This cover closes the greased gear room in which a robot's forearm tube is rolled, and carries the rear ends of two gear shafts. Positions count from the tube's axis and heights from the housing's rim, a band round circles of 97 and 76 mm radius that lie 106 mm apart along x; eight M5 threads stand 91 mm from the first centre, at 85, 135, 180, 225 and 275° from x, or 69 mm from the second, at -70, 0 and 55°, with two 5 mm dowels at (-83.8, 35.6) and (166.0, 31.9). Bearings 22 × 6 mm belong at (88.6, 12.5) and (124.7, 23.1), from 1 to 7 mm high, and a 110 mm hub turns through the cover in a 130 × 12 mm lip seal. An 8 mm stop pin on the gear circles at 72 mm radius, stands on the x axis at zero, ends 1 mm below the rim, and must be caught just past ±150° against 120 Nm. Parts that turn with the tube pass 20 mm above the rim, and at zero their 4 mm gauge notch stands at 90°, from 71 mm radius outward; 1,200 covers are needed a year.

The cover rides on the moving upper arm, so it is cast in A356 aluminium, and its centre hole is cored. Both sides are then machined.

Depth is needed only where bearings, seal and stop pins sit. The rim is therefore a flange with 7 mm under the screw heads, and the middle rises to 17 mm, which leaves 3 mm to the turning parts.

All fits are cut from the rim side, true to the seam: the seal's seat, 13 mm deep, and both bearing seats, 7.3 mm deep. The last 0.3 mm lets the shafts float endways, and a small relief keeps the inner rings free.

Two reamed holes at ±160°, 8 mm wide and 11 mm deep, take hardened pins that reach down into the stop pin's path and meet it at 153.6°. At 120 Nm each meets 120 / 0.072 = 1.7 kN. A notch in the rear face takes a gauge blade for setting zero.

CAD program (build123d, mm):

```python
"""Elbow cover. The tube's axis is z, and the housing's rim lies at z = 60 (ROLL_SEAM)."""

import math
from collections import namedtuple
from functools import cache
from build123d import *

STOCK, DRAFT, LEAD_IN = 3, 2, 0.5  # machining stock and draft of castings; chamfer of seats and shaft ends
FLOAT = 0.3
CLEAR = {3: 3.4, 4: 4.5, 5: 5.5, 6: 6.6, 8: 9, 10: 11, 12: 13}
NOTCH = 4  # each joint has a notch in both its links: a gauge blade drops into the pair at zero, where the turn counter is set


def polar(radius, angle, about=(0, 0)):
    return (about[0] + radius * math.cos(math.radians(angle)), about[1] + radius * math.sin(math.radians(angle)))


def inset(discs, by):
    return [(x, y, r - by) for x, y, r in discs]


class Stage(namedtuple("Stage", "module pinion wheel shift", defaults=(0,))):
    centres = property(lambda s: s.module * (s.pinion + s.wheel) / 2)
    ratio = property(lambda s: s.wheel / s.pinion)
    pinion_d = property(lambda s: s.module * (s.pinion + 2 + 2 * s.shift))
    wheel_d = property(lambda s: s.module * (s.wheel + 2 - 2 * s.shift))


ROLL_FIRST = Stage(0.8, 21, 73)
ROLL_SECOND = Stage(1, 19, 160)
Race = namedtuple("Race", "bearing d width")
SMALL_RACE = Race("6900", 22, 6)
ROLL_SEAM = 60
ROLL_FLANGE = 68
ROLL_BACK = 77
ROLL_MIDDLE = polar(ROLL_SECOND.centres, 8)
ROLL_INPUT_AT = polar(ROLL_FIRST.centres, 16.5, ROLL_MIDDLE)
ROLL_SHAFTS = [ROLL_MIDDLE, ROLL_INPUT_AT]
ROLL_PIN, *ROLL_STOPS = (polar(72, a) for a in (0, 160, -160))  # a pin in the wheel meets one in the cover 3.6 degrees past the range
ROLL_PIN_SIZE, ROLL_PIN_DEPTH = (8, 20), 11
ROLL_CASE = [(0, 0, 97), (106, 0, 76)]
ROLL_BOLTS = [*(polar(91, a) for a in (85, 135, 180, 225, 275)), *(polar(69, a, ROLL_CASE[1]) for a in (55, 0, -70))]
ROLL_DOWELS = [polar(91, 157), polar(68, 28, ROLL_CASE[1])]


def tangents(discs):
    """The arcs of a band stretched round discs (x, y, r): x, y, r, first and last angle."""
    outmost = [max(discs, key=lambda d: d[0] * math.cos(a) + d[1] * math.sin(a) + d[2]) for a in (math.radians(k / 2 + 0.2) for k in range(720))]
    rim = [d for k, d in enumerate(outmost) if d != outmost[k - 1]]
    turns = [math.degrees(math.atan2(b[1] - a[1], b[0] - a[0]) - math.acos((a[2] - b[2]) / math.dist(a[:2], b[:2]))) for a, b in zip(rim, rim[1:] + rim[:1])]
    return [(*d, turns[k - 1], turns[k - 1] + (turns[k] - turns[k - 1]) % 360) for k, d in enumerate(rim)]


def band(discs, z=0):
    """That band as a wire at height z."""
    if len(discs) == 1:
        return Wire.make_circle(discs[0][2], Plane((*discs[0][:2], z)))
    arcs = [[(*polar(r, a, (x, y)), z) for a in (a0, (a0 + a1) / 2, a1)] for x, y, r, a0, a1 in tangents(discs)]
    return Wire([e for arc, after in zip(arcs, arcs[1:] + arcs[:1]) for e in (Edge.make_three_point_arc(*arc), Edge.make_line(arc[2], after[0]))])


def pad(plane, discs, foot, top, edge=0, draft=DRAFT):
    """A boss on the band round the discs, drafted from foot to top, its top edge rounded."""
    if draft:
        solid = Solid.make_loft([band(discs, foot), band(inset(discs, abs(top - foot) * math.tan(math.radians(draft))), top)], ruled=True)
    else:
        solid = Solid.extrude(Face(band(discs, foot)), (0, 0, top - foot))
    if edge:
        solid = solid.fillet(edge, solid.edges().filter_by_position(Axis.Z, top - 0.01, top + 0.01))
    return plane * solid


def spun(points, edge=0):
    """A solid of revolution about z through (radius, z); edge rounds the corners that are off the axis."""
    face = Face(Wire.make_polygon([(r, 0, z) for r, z in points]))
    if edge:
        face = face.fillet_2d(edge, [v for v in face.vertices() if v.X > 0])
    return Solid.revolve(face, 360, Axis.Z)


def blend(part, solid, radius):
    """Adds a solid and fillets the line where it meets the rest."""
    add(solid)
    fillet(part.edges(Select.NEW), radius)


Cut = namedtuple("Cut", "kind name plane spots d top floor cored through pitch", defaults=(0, False, 0))


def facing(name, plane, discs, level, side=1):
    return Cut("face", name, plane, discs, 0, level + side * (STOCK + 1), level)


def pocket(name, plane, discs, top, floor):
    return Cut("pocket", name, plane, discs, 0, top, floor)


def bore(name, plane, spots, d, top, floor, cored=0):
    return Cut("bore", name, plane, spots, d, top, floor, cored)


def seat(name, plane, spots, d, top, floor, cored=0):
    """An H7 bore with a lead-in."""
    # Those over 100 across are beyond the boring head, and are finish-milled
    return Cut("seat", name, plane, spots, d, top, floor, cored)


def drilled(name, plane, spots, d, top, floor):
    return Cut("drill", name, plane, spots, d, top, floor)


def reamed(name, plane, spots, d, top, floor, to_point=False):
    return Cut("ream", name, plane, spots, d, top, floor, through=to_point)


def zero_notch(plane, start, end, top, floor):
    return pocket("zero notch", plane, [(*start, NOTCH / 2), (*end, NOTCH / 2)], top, floor)


def cut_section(cut):
    """Radius and depth along the wall of a round feature."""
    r, deep, point = cut.d / 2, abs(cut.top - cut.floor), math.tan(math.radians(20))
    if cut.kind == "tap":
        core, deep = r - cut.pitch / 2, deep + 2 * cut.pitch * cut.through
        spare = (0.5 if cut.through else 2) * cut.pitch
        return [(r, 0), (r, deep), (core, deep), (core, deep + spare), (0, deep + spare + core * point)]
    if cut.kind == "ream" and not cut.through:
        return [(r, 0), (r, deep), (r - 0.1, deep), (r - 0.1, deep + 1), (0, deep + 1 + (r - 0.1) * point)]
    if cut.kind == "seat":
        return [(r + LEAD_IN, 0), (r, LEAD_IN), (r, deep), (0, deep)]
    if cut.kind == "lead":
        return [(r + LEAD_IN, 0), (r, LEAD_IN), (0, LEAD_IN)]
    return [(r, 0), (r, deep), (0, deep + r * point * (cut.kind in ("drill", "ream")))]


def cut_solids(cut):
    if cut.kind in ("face", "pocket", "slit"):
        return [pad(cut.plane, cut.spots, cut.floor, cut.top, draft=0)]
    if cut.kind == "spigot":  # a ring round a pilot
        return [cut.plane * spun([(cut.cored / 2, cut.top), (cut.cored / 2, cut.floor), (cut.d / 2, cut.floor), (cut.d / 2, cut.top)])]
    way = math.copysign(1, cut.floor - cut.top)
    tool = spun([(0, cut.top), *((r, cut.top + way * z) for r, z in cut_section(cut))])
    return [cut.plane * Pos(*spot) * tool for spot in cut.spots]


def machine(cuts):
    for cut in cuts:
        add(cut_solids(cut), mode=Mode.SUBTRACT)


XY = Plane.XY
CENTRE = [(0, 0)]


@cache
def cast_elbow_cover():
    with BuildPart() as cover:
        add(pad(XY, ROLL_CASE, ROLL_SEAM - STOCK, ROLL_FLANGE + 1, 3))
        blend(cover, pad(XY, inset(ROLL_CASE, 18), ROLL_FLANGE, ROLL_BACK, 4, draft=15), 3)
        add(pad(XY, [(0, 0, 58.5)], ROLL_BACK + 1, ROLL_SEAM - 9), mode=Mode.SUBTRACT)
    return cover.part


ELBOW_COVER_CUTS = [
    facing("seam", XY, inset(ROLL_CASE, -3), ROLL_SEAM, -1),
    seat("lip seal", XY, CENTRE, 130, ROLL_SEAM, ROLL_SEAM + 13, 113),
    seat("bearings 6900", XY, ROLL_SHAFTS, SMALL_RACE.d, ROLL_SEAM, ROLL_SEAM + 7 + FLOAT),
    bore("relief", XY, ROLL_SHAFTS, 17, ROLL_SEAM + 7 + FLOAT, ROLL_SEAM + 8),
    drilled("screws", XY, ROLL_BOLTS, CLEAR[5], ROLL_SEAM, ROLL_FLANGE + 2),
    reamed("dowels", XY, ROLL_DOWELS, 5, ROLL_SEAM, ROLL_FLANGE + 2),
    reamed("stop pins", XY, ROLL_STOPS, ROLL_PIN_SIZE[0], ROLL_SEAM, ROLL_SEAM + ROLL_PIN_DEPTH),
    bore("screw heads", XY, ROLL_BOLTS, 14, ROLL_FLANGE + 3, ROLL_FLANGE - 1),
    zero_notch(XY, (0, 71), (0, 81), ROLL_BACK + 1, ROLL_BACK - 4),
]

with BuildPart() as cover:
    add(cast_elbow_cover())
    machine(ELBOW_COVER_CUTS)

result = cover.part
```
